A pool cleaner blows its water up through the middle of its lid. This piece forms the outlet, and with the hand knob above it locks the lid down. Heights are from the pool floor, angles from the knob's bail axis, in mm.

- Knob, of ASA: sleeve bore 91.6, ending at z 202. The two must never part.
- Lid: hole 96.8, underside at z 202.4, caught between the two.
- Pump guard: four fixed tabs, out to radius 52, 28 degrees wide, z 187 to 190. Locked, they are centred at -7, 83, 173 and 263 degrees. Its top ring lies at z 206.
- A foam ring, 67 x 79 x 4.5, between this piece and that ring is squeezed to 3.
- Jet bore about 67.
- Locks within a 58 degree turn; about 2 N m frees it.
- Lift on the knob: 100 N.
- Sun and chlorinated water; 12,000 a year.

The piece has to pass up through the lid and still hold it, so it is a tube with a flange of 114 mm that stays below. The knob is welded on from above and traps the lid. ASA suits the sun and welds to a knob of the same plastic.

Four hooks turn under the guard's tabs, each taking 25 N of the lift. Their ramps start about 2 mm low, more than the 1.5 mm that the foam must give, so turning alone squeezes the seal. The foam's floor lies at z 209, 3 mm above the guard.

Four spring fingers snap in behind the tabs, one to each. They are about 1.9 mm thick, work over 11 mm and bend 0.45 mm: 1.5 x 1.9 x 0.45 / 11² gives 1.1 % strain. That is about all that ASA stands time after time, and the knob is turned whenever the filters are emptied. With two fingers and noses of 0.8 mm, 1.5 x 1.9 x 0.8 / 11² gives 1.9 %, which ASA stands about once: they might crack or go slack. Four that bend 0.45 mm press about as hard as two that bend 0.8 mm, 1.8 against 1.6 mm in all, and hold with about 2 N m. Their roots have a radius of 0.5 mm on the inner and outer faces, where the bending strains them most.

Hooks and finger noses are undercut by the flange. Windows through it let the mould's steel reach them, so no slides are needed. Four spokes, 2.6 mm thick, carry a hollow hub across the jet.

CAD program (FreeCAD, mm):

```python
"""Outlet grille."""

import math

import FreeCAD as App
import Part
from FreeCAD import Vector

WALL = 3
SHUT_OFF = 3.5  # the lean of an opening where steel shuts on steel
CORNER_R, ROOT_R = WALL / 2, 0.8  # inside corners between walls, and at the roots of ribs and bosses
KNOB_BORE_R = 46
KNOB_ANGLE = 7
OUTLET_R, OUTLET_TOP, OUTLET_FLOOR, SPOKE_ANGLE = 33.5, 237, 209, -21
LOCK_Z = 202
LOCK_R = 57
TAB_Z, TAB_R, TAB_ANGLE, HOOK_T = 187, 52, 28, 4
DETENT, DETENT_AT, DETENT_NOSE = (52.5, 54.3, -4, 4), -19.6, 0.45  # a spring finger behind each locked tab
ORIGIN, X, Z = Vector(0, 0, 0), Vector(1, 0, 0), Vector(0, 0, 1)


def tan(degrees):
    return math.tan(math.radians(degrees))


def polygon(points):
    """A flat face with these corners."""
    corners = [Vector(*p) for p in points]
    return Part.Face(Part.makePolygon(corners + corners[:1]))


def ring(points):
    """Half a section (radius, height), revolved about z; the seam is at -x."""
    return polygon([(-r, 0, z) for r, z in points]).revolve(ORIGIN, Z, 360)


def rims(shape, places):
    """The round edges about z at these places (radius, height)."""
    return [e for e in shape.Edges if isinstance(e.Curve, Part.Circle)
            and any(abs(e.Curve.Radius - r) < 0.01 and abs(e.Curve.Center.z - z) < 0.01 for r, z in places)]


def trimmed(shape, a0, a1, z0, lean):
    """The part of a ring from angle a0 to a1 at z0, whose ends close in by the lean as z rises."""
    for angle, y, turn in ((a0, 0, -lean), (a1, -100, lean)):
        side = Part.makeBox(100, 100, 100, Vector(0, y, z0 - 50))
        side = side.rotated(Vector(0, 0, z0), X, turn).rotated(ORIGIN, Z, angle)
        shape = shape.common(side)
    return shape


def sector(size, z0, z1, draft, back=None):
    """Part of a ring (inner radius, outer radius, from angle, to angle) at z0, which narrows toward z1 by the draft
    (widens, if that is negative). Its outer face can have a draft of its own."""
    r0, r1, a0, a1 = size
    height = abs(z1 - z0)
    outer = r1 - height * tan(draft if back is None else back)
    whole = ring([(r0, z0), (r1, z0), (outer, z1), (r0 + height * tan(draft), z1)])
    return trimmed(whole, a0, a1, z0, draft if z1 > z0 else -draft)


def around(shape, angles):
    """A copy of the shape at each angle about z."""
    return [shape.rotated(ORIGIN, Z, a) for a in angles]


HOOK_ANGLES = [90 * k - KNOB_ANGLE for k in range(4)]
HOOK = (KNOB_BORE_R + 1.3, TAB_R + 0.8, 1 - TAB_ANGLE / 2, TAB_ANGLE / 2 - 0.25)  # the room in a hook, at its foot


def flange_window(size, z0):
    """The room of a blade that reaches down through the flange. Its back forms the piece; its inner face and its ends shut on the core."""
    return sector(size, z0, LOCK_Z, -SHUT_OFF, back=-0.6)


def hook_pockets():
    """What the bayonet's tabs turn into, over a ramp that squeezes the seal; the mould forms it through a window in the flange."""
    pocket = flange_window(HOOK, TAB_Z - HOOK_T)
    shelf = polygon([(0, y, TAB_Z + z) for y, z in ((-16, -HOOK_T), (-16, -3.2), (-1.5, 0), (16, 0), (16, -HOOK_T))])
    return around(pocket.cut(shelf.extrude(Vector(LOCK_R, 0, 0))), HOOK_ANGLES)


DETENT_ANGLES = [angle + DETENT_AT for angle in HOOK_ANGLES]


def detent_windows():
    """The mould reaches the noses of the detent through these."""
    window = flange_window((TAB_R - DETENT_NOSE - 0.4, DETENT[0] + 0.1, -1.4, 3.4), TAB_Z + WALL + 0.5)
    return around(window, DETENT_ANGLES)


inner, top = KNOB_BORE_R - 2.8, OUTLET_FLOOR + 2.5
part = ring([(OUTLET_R - 0.3, OUTLET_FLOOR), (OUTLET_R + 0.1, OUTLET_TOP), (OUTLET_R + 3.3, OUTLET_TOP), (OUTLET_R + 3.7, OUTLET_TOP - 0.5), (OUTLET_R + 4, top), (KNOB_BORE_R - 0.6, top),
             (KNOB_BORE_R - 0.4, LOCK_Z), (LOCK_R, LOCK_Z), (LOCK_R, LOCK_Z - 2.5), (inner, LOCK_Z - 2.5), (inner - 0.2, OUTLET_FLOOR)])
part = part.makeFillet(CORNER_R, rims(part, [(OUTLET_R + 4, top), (inner - 0.2, OUTLET_FLOOR)]))
part = part.makeFillet(0.5, rims(part, [(KNOB_BORE_R - 0.4, LOCK_Z)]))  # under the knob's sleeve

spoke_top, spoke_end = OUTLET_TOP - 0.3, OUTLET_R + 1.8
narrow = 1.3 - (spoke_top - OUTLET_FLOOR) * tan(0.6)
spoke = polygon([(-spoke_end, y, z) for y, z in ((-1.3, OUTLET_FLOOR), (1.3, OUTLET_FLOOR), (narrow, spoke_top), (-narrow, spoke_top))])
spoke = spoke.extrude(Vector(2 * spoke_end, 0, 0))
height = OUTLET_TOP - OUTLET_FLOOR
hub = Part.makeCone(23 / 2, 23 / 2 - height * tan(0.6), height, Vector(0, 0, OUTLET_FLOOR))
bore = Part.makeCone(17.4 / 2, 17.4 / 2 + height * tan(0.6), height, Vector(0, 0, OUTLET_FLOOR))
part = part.fuse(around(spoke, [SPOKE_ANGLE - KNOB_ANGLE + 90 * k for k in range(2)]) + [hub]).removeSplitter()
part = part.cut(bore).removeSplitter()
# the upright edges, without the seams of the round faces, which lie at y = 0
roots = [e for e in part.Edges if e.BoundBox.ZLength > 25 and abs(e.CenterOfMass.y) > 1]
part = part.makeFillet(ROOT_R, roots)  # at both ends of the spokes

# bayonet hooks, whose open ends lean with the blades that form them
hook = sector((HOOK[0], LOCK_R - 0.9, -TAB_ANGLE, TAB_ANGLE / 2 + 3.9), LOCK_Z - 2.5, TAB_Z - HOOK_T, 0.6)
hook = hook.common(sector((KNOB_BORE_R, LOCK_R, HOOK[2], TAB_ANGLE), TAB_Z - HOOK_T, LOCK_Z, -SHUT_OFF))
part = part.fuse(around(hook, HOOK_ANGLES)).removeSplitter()
part = part.cut(hook_pockets()).removeSplitter()

# four fingers ride over the tabs and click in behind them, with about 2 N m
tip, root, foot = TAB_R - DETENT_NOSE, DETENT[0] + 0.3, TAB_Z - 0.5
nose = polygon([(x, y + 1.4, foot) for x, y in ((root, -2.2), (root, 2.2), (tip, 0.3), (tip, -0.3))])
nose = nose.extrude(Vector(0, 0, WALL + 1))
# a finger is cut from a ring, whose roots in the flange are rounded inside and outside
r0, r1, under = DETENT[0], DETENT[1], LOCK_Z - 2.5
lean = (under - foot) * tan(0.6)
finger = ring([(r0, foot), (r1, foot), (r1 + lean, under), (r1 + 2, under), (r1 + 2, under + 1), (r0 - 2, under + 1), (r0 - 2, under), (r0 - lean, under)])
finger = finger.makeFillet(0.5, rims(finger, [(r0 - lean, under), (r1 + lean, under)]))
finger = trimmed(finger, DETENT[2], DETENT[3], foot, -0.6).fuse(nose).removeSplitter()
part = part.fuse(around(finger, DETENT_ANGLES)).removeSplitter()
part = part.cut(detent_windows()).removeSplitter()

result = part
Part.show(result)
```
